Pupils connect bared wires to a small solar panel at this terminal, by hand and without tools. It must take stranded 30 AWG wire, about 0.3 mm across when bared and 0.7 mm over its insulation, and solid wire up to 1 mm, carry 0.45 A, and survive rough handling by eight-year-olds. It is soldered at the works to the underside of a plated brass tab, which is the datum: 6.5 mm wide, 0.61 mm thick, with 5.7 mm of flat beyond the panel's edge. The wire should enter parallel to the tab's length, from either side. Classroom and outdoor use, with two on each panel and 40,000 a year in all.

A screw terminal needs a tool, so one piece of spring strip does the clamping. Phosphor bronze, 0.46 mm thick, springs well and takes solder.

The strip is 5.6 mm wide at base and leaf, but is cut from wider stock, since the ears measure 15.2 mm across before they are bent up. Its base is soldered under the tab, and a fold of 1.3 mm inner radius brings the leaf back over it, which leaves 2.6 mm between them at the fold, room for the tab and some travel.

Two ears rise from the base to 6 mm, each with a 1.3 mm hole, so 1 mm wire passes easily. The leaf narrows to 4.2 mm to move between them. Pressed down, it opens the holes; released, it lifts the wire against their upper edges. I estimate about 4.5 N on the wire, to be tested. With a fold of 176° the leaf would come to rest 0.7 mm below those edges, and leave a bared 0.3 mm lead loose by 0.4 mm. So the fold is 9° more open, at 167°. In an empty clip the leaf then stands just above the ears, and must be pressed right down before the wire goes in: a wire pushed in under it is not held. On its way down the neck moves about 0.6 mm away from the fold, so it is cut that much nearer the fold, and meets the ears squarely.

A hard pinch could bend the leaf for good. A step on each ear, 3.4 mm high, stops it just after the holes are clear. Beyond the neck the leaf keeps its full width, as a pad for the finger. Reliefs beside the ears let them bend up without tearing the base.

The model, in CadQuery:

```python
"""Spring clip. A Fahnestock clip: the leaf is pressed down between two ears, and lifts the wire against their holes.

Z = 0 is the underside of the base, and X = 0 its free end. The tab lies on the base, at Z = 0.46 and from X = 9.35 to 15.85, with its length along Y.
The leaf is drawn free, as it stands above the ears of an empty clip.
"""

from math import cos, radians, sin
import cadquery as cq

SPRING_RUN = (16.4, 167, 18.2)  # at 176 degrees the free leaf would not reach a bared lead
SPRING_W = 5.6
SPRING_T = 0.46
SPRING_R = 1.3
EAR_AT, EAR_W, EAR_H, EAR_R, EAR_HOLE, EAR_BEND = 2, 2.8, 6, 1.2, 1.3, 1.4
EAR_STEP_W, EAR_STEP_H = 1.2, 3.4  # the leaf lands on a step of each ear once the holes are open, so a pinch cannot set it
NECK_W, NECK_L, RELIEF_W, RELIEF_DEPTH = 4.2, 3.6, 0.8, 0.1
NECK_SHIFT = 0.6  # the free leaf's neck lies this much nearer the fold than the ears, and moves in line with them as it is pressed down
EAR_RUN = (NECK_W / 2 + 0.2 - EAR_BEND, 90, EAR_H - EAR_BEND - SPRING_T)  # from the clip's middle line
EAR_STEP_RUN = (*EAR_RUN[:2], EAR_STEP_H - EAR_BEND - SPRING_T)


def polar(radius, angle):
    return radius * cos(radians(angle)), radius * sin(radians(angle))


def bent_strip(workplane, run, width, t, radius):
    """A strip that starts along the workplane's x with its underside at y = 0, and folds up by the run's angle."""
    foot, angle, leg = run
    reach = radius + t

    def on_bend(r, turned):
        x, y = polar(r, turned - 90)
        return foot + x, reach + y

    return (
        workplane.moveTo(0, 0)
        .lineTo(foot, 0)
        .threePointArc(on_bend(reach, angle / 2), on_bend(reach, angle))
        .polarLine(leg, angle)
        .polarLine(t, angle + 90)
        .polarLine(-leg, angle)
        .threePointArc(on_bend(radius, angle / 2), on_bend(radius, 0))
        .lineTo(0, t)
        .close()
        .extrude(width / 2, both=True)
    )


ear_foot = EAR_RUN[0]
ear_hole = cq.Workplane("XZ").center(EAR_AT, EAR_H - EAR_W / 2).circle(EAR_HOLE / 2).extrude(5, both=True)
ear_step = bent_strip(
    cq.Workplane("YZ", origin=(EAR_AT + (EAR_W + EAR_STEP_W) / 2, 0, 0)), EAR_STEP_RUN, EAR_STEP_W, SPRING_T, EAR_BEND
)
ear = (
    bent_strip(cq.Workplane("YZ", origin=(EAR_AT, 0, 0)), EAR_RUN, EAR_W, SPRING_T, EAR_BEND)
    .faces(">Z")
    .edges("|Y")
    .fillet(EAR_R)
    .cut(ear_hole)
    .union(ear_step)
)

# reliefs beside the ears, and the leaf's neck
reliefs = (
    cq.Workplane("XY", origin=(EAR_AT + EAR_STEP_W / 2, 0, 0))
    .pushPoints([(0, side * (ear_foot - RELIEF_DEPTH + 2)) for side in (1, -1)])
    .box(EAR_W + EAR_STEP_W + 2 * RELIEF_W, 4, 3 * SPRING_T)
)
neck = (
    cq.Workplane("XY", origin=(EAR_AT + NECK_SHIFT, 0, EAR_H + 0.5))
    .pushPoints([(0, side * (NECK_W / 2 + 2)) for side in (1, -1)])
    .box(NECK_L, 4, 3)
)

clip = (
    bent_strip(cq.Workplane("XZ"), SPRING_RUN, SPRING_W, SPRING_T, SPRING_R)
    .cut(reliefs)
    .cut(neck)
    .union(ear)
    .union(ear.mirror("XZ"))
)

result = clip
```
